This is the lower half of a light hollow body that holds motion-capture markers above a quadcopter's battery. With x aft, y to the aircraft's right and z up from one datum on the centreline, it stands on four 9 mm pillars with tops at z = 10.5, at (-43.5, ±13) and (6, ±15), joined by bars that reach up to z = 5; a lid closes it from above with 6.4 mm pegs that come down to z = 15 on the same four axes, and screws pass through lid and shell into the pillars. It carries one 15 mm ball centred at (7, -69, 18), whose M3 stud points inward against the direction (0.1, -0.95, 0.3) behind a 3 mm spacer, and which may be knocked with 30 N; 50 shells a year.

The marker sits far out to one side, so the body swells to about 124 mm in width there and tapers to nose and tail. A closed curved skin is stiff at about 1.1 mm, and powder-printed PA12 makes it without a mould. The last 8 mm of the nose and 4 mm of the tail are solid.

The ball's centre is 10 mm outside its seat, so a 30 N knock brings 300 N mm into the skin. A ring of 11 mm on the inside ties the insert's boss to the wall all round and spreads it.

Four short posts rest on the pillars. The rear two also have sockets of 9.4 mm over the 9 mm pillars, which place the shell. On top, one lid peg has a close 6.8 mm seat and one a slot; the other two seats are 7.4 mm wide, so small errors in the posts' spacing cannot jam the lid. The shell also has three small vents in each flank and a window in the right one.

CAD program (CadQuery, mm):

```python
"""Carrier shell."""

import math
import cadquery as cq

M3 = 3
M3_PRINTED = 3.4
SPACER_SHORT = 3
POD_WALL = 1.1
POD_ROWS = [(-85, 7, 13, 23), (-72, 11, 13.5, 26.5), (-58, 20, 14, 31), (-33, 39, 9.5, 33), (-17, 51, 6.5, 32.5),
            (0, 62, 5.5, 31), (10, 59, 5.5, 29), (28, 42, 5, 24), (46, 24, 4.5, 17), (60, 12, 4.5, 14)]  # x, half width, underside, top
POD_ENDS = dict(start=(6, "dome"), end=(8, "dome"))
POD_ROOM, POD_TAPER = (-77, 56), POD_ROWS[-2][0]  # nose and tail are solid beyond the room, which draws in earlier where the tail tapers steeply
POD_SEAM = [(-95, 19.5), (-77, 20.5), (-67, 23), (-57, 28.5), (-32, 26), (-24, 16.5), (-16, 13.5), (-6, 20), (11, 20), (26, 13.8), (46, 10.2), (70, 8.4)]
POD_WINDOW = [(-73, 16.5, 0.5), (-54, 16.5, 1), (-54, 25.5, 1)]
POD_POSTS = [(x, s * y) for x, y in ((-43.5, 13), (6, 15)) for s in (-1, 1)]
POD_VENTS, POD_VENT, POD_VENT_ANGLE = [(-48, 27, 22.5), (-43, 31, 22), (-38, 35, 21.5)], (4, 1.6), 38  # on each flank: places, height and width, slant in plan
PILLAR_D = 9
PILLAR_H = 10.5
PILLAR_JOINT = 15
PEG_FIT = 6.8
PEG_ROOM = 7.4
PEG_DEPTH = 1.2
BALL_FLAT = 7
RING_D, RING_UNDER, RING_H = 11, 4, 9  # a ring ties each marker's boss to the wall all round its recess
MARKERS = [((-72, 0, 35), (0, 0, 1)), ((-25, -58, 24), (-0.45, -0.8, 0.35)), ((7, -69, 18), (0.1, -0.95, 0.3)), ((47, 10, 25), (0, 0, 1))]  # centre, stud


def outline(corners):
    """A face through corners (x, y) or (x, y, radius)."""
    s = cq.Sketch().face(cq.Wire.makePolygon([cq.Vector(c[0], c[1], 0) for c in corners], close=True))
    for x, y, r in (c for c in corners if len(c) == 3):
        s = s.vertices(cq.selectors.NearestToPointSelector((x, y, 0))).fillet(r).reset()
    return s


def section(x, half, z0, z1, mid, powers=(2.6, 5)):
    """The carrier's outline across X at x: a full oval, rounder above its widest line than below."""
    edges = []
    for high, power in zip((z1 - mid, z0 - mid), powers):
        turns = [k * math.pi / 400 for k in range(401)]
        rise = [abs(math.sin(t)) ** (2 / power) if 0 < k < 400 else 0 for k, t in enumerate(turns)]
        fine = [cq.Vector(x, half * math.copysign(abs(math.cos(t)) ** (2 / power), math.cos(t)), mid + high * r) for t, r in zip(turns, rise)]
        run = [0]
        for a, b in zip(fine, fine[1:]):
            run.append(run[-1] + (b - a).Length)
        points = [fine[0]]
        for k in range(1, 20):
            s = run[-1] * k / 20
            i = max(j for j in range(400) if run[j] <= s)
            points.append(fine[i] + (fine[i + 1] - fine[i]) * ((s - run[i]) / (run[i + 1] - run[i])))
        points.append(fine[-1])
        ways = [cq.Vector(0, 0, way * high).normalized() * (run[-1] / 20) for way in (1, -1)]
        edges.append(cq.Edge.makeSpline(points, tangents=ways, parameters=list(range(21)), scale=False))
    return cq.Wire.assembleEdges(edges)


def domed(row, depth):
    """Rows that close an end over depth."""
    x, half, z0, z1, mid = row
    return [(x + depth * (1 - math.sqrt(1 - f * f)), half * f, mid + (z0 - mid) * f, mid + (z1 - mid) * f, mid) for f in (0.15, 0.3, 0.45, 0.6, 0.75, 0.87, 0.95, 1)]


def even(rows, count=36):
    """Rows at even steps, on curves that pass through the given ones and never overshoot them."""
    steps = [math.hypot(b[0] - a[0], max(abs(v - u) for u, v in zip(a[1:], b[1:]))) for a, b in zip(rows, rows[1:])]
    rates = [[(v - u) / h for u, v in zip(a, b)] for a, b, h in zip(rows, rows[1:], steps)]
    slopes = [rates[0], *([2 * p * q / (p + q) if p * q > 0 else 0 for p, q in zip(a, b)] for a, b in zip(rates, rates[1:])), rates[-1]]
    out = []
    for i in range(count):
        s, k = i * sum(steps) / (count - 1), 0
        while k < len(steps) - 1 and s > steps[k]:
            s, k = s - steps[k], k + 1
        t, h = s / steps[k], steps[k]
        out.append([(1 + 2 * t) * (1 - t) ** 2 * a + t * (1 - t) ** 2 * h * p + t * t * (3 - 2 * t) * b + t * t * (t - 1) * h * q
                    for a, b, p, q in zip(rows[k], rows[k + 1], slopes[k], slopes[k + 1])])
    return out


def pod_body(wall=0):
    """The marker carrier's outer body, or the room within a wall."""
    rows = [(x - wall * (x >= POD_TAPER), half - 1.3 * wall, z0 + wall, z1 - wall, z0 + 0.35 * (z1 - z0)) for x, half, z0, z1 in POD_ROWS]
    nose, tail = (rows[0][0] + wall, *rows[0][1:]), (rows[-1][0] - wall, *rows[-1][1:])
    rows = domed(nose, POD_ENDS["start"][0] - wall) + rows[1:-1] + domed(tail, wall - POD_ENDS["end"][0])[::-1]
    return cq.Workplane(obj=cq.Solid.makeLoft([section(*row) for row in even(rows)]))


def above_seam():
    return outline([POD_SEAM[0], *[(x, z, 4) for x, z in POD_SEAM[1:-1]], POD_SEAM[-1], (POD_SEAM[-1][0], 50), (POD_SEAM[0][0], 50)])


def marker_plane(marker, back):
    """The plane across a marker's stud, so far behind the ball's centre."""
    way = cq.Vector(*marker[1]).normalized()
    return cq.Plane(cq.Vector(*marker[0]) - way * back, normal=way)


STUD_SEAT = BALL_FLAT + SPACER_SHORT


def pod_room(markers):
    """The carrier's hollow, less the rings of these markers."""
    span = cq.Workplane("YZ", origin=(POD_ROOM[0], 0, 0)).rect(200, 200).extrude(POD_ROOM[1] - POD_ROOM[0])
    room = pod_body(POD_WALL).intersect(span)
    for m in markers:
        room = room.cut(cq.Workplane(marker_plane(m, STUD_SEAT + RING_UNDER)).circle(RING_D / 2).extrude(RING_H))
    return room


shell = (
    pod_body()
    .cut(pod_room(MARKERS[2:3]))
    .cut(cq.Workplane("XZ").placeSketch(above_seam()).extrude(80, both=True))
    .cut(cq.Workplane("XZ", origin=(0, 3, 0)).placeSketch(outline(POD_WINDOW)).extrude(-30))
)

slant = math.radians(POD_VENT_ANGLE)
for x, y, z in POD_VENTS:
    for s in (-1, 1):
        plane = cq.Plane((x, s * y, z), (0, 0, 1), (-math.sin(slant), s * math.cos(slant), 0))
        shell = shell.cut(cq.Workplane(plane).slot2D(*POD_VENT).extrude(5, both=True))

pillars = (
    cq.Workplane(origin=(0, 0, PILLAR_H))
    .pushPoints(POD_POSTS)
    .circle(PILLAR_D / 2)
    .extrude(PILLAR_JOINT - PILLAR_H + PEG_DEPTH)
)

# sockets for the two rear pillars
sockets = cq.Workplane(origin=(0, 0, PILLAR_H + 1.6)).pushPoints(POD_POSTS[2:]).circle(PILLAR_D / 2 + 1.6).extrude(-5.8)
socket_room = cq.Workplane(origin=(0, 0, PILLAR_H)).pushPoints(POD_POSTS[2:]).circle(PILLAR_D / 2 + 0.2).extrude(-PILLAR_H)

# seats for the lid's pegs
seats = (
    cq.Workplane(origin=(0, 0, PILLAR_JOINT))
    .pushPoints(POD_POSTS[:1])
    .circle(PEG_FIT / 2)
    .pushPoints(POD_POSTS[2:3])
    .slot2D(PEG_ROOM, PEG_FIT)
    .pushPoints(POD_POSTS[1::2])
    .circle(PEG_ROOM / 2)
    .extrude(PEG_DEPTH)
)
screws = cq.Workplane().pushPoints(POD_POSTS).circle(M3_PRINTED / 2).extrude(40)

shell = shell.union(pillars).union(sockets).cut(socket_room).cut(seats).cut(screws)

stud = marker_plane(MARKERS[2], STUD_SEAT)
result = (
    shell
    .union(cq.Workplane(stud).circle(3.6).extrude(-6))
    .cut(cq.Workplane(stud).circle(3.6).extrude(4))
    .cut(cq.Workplane(stud).circle(M3 / 2 + 0.5).extrude(-7))
)
```
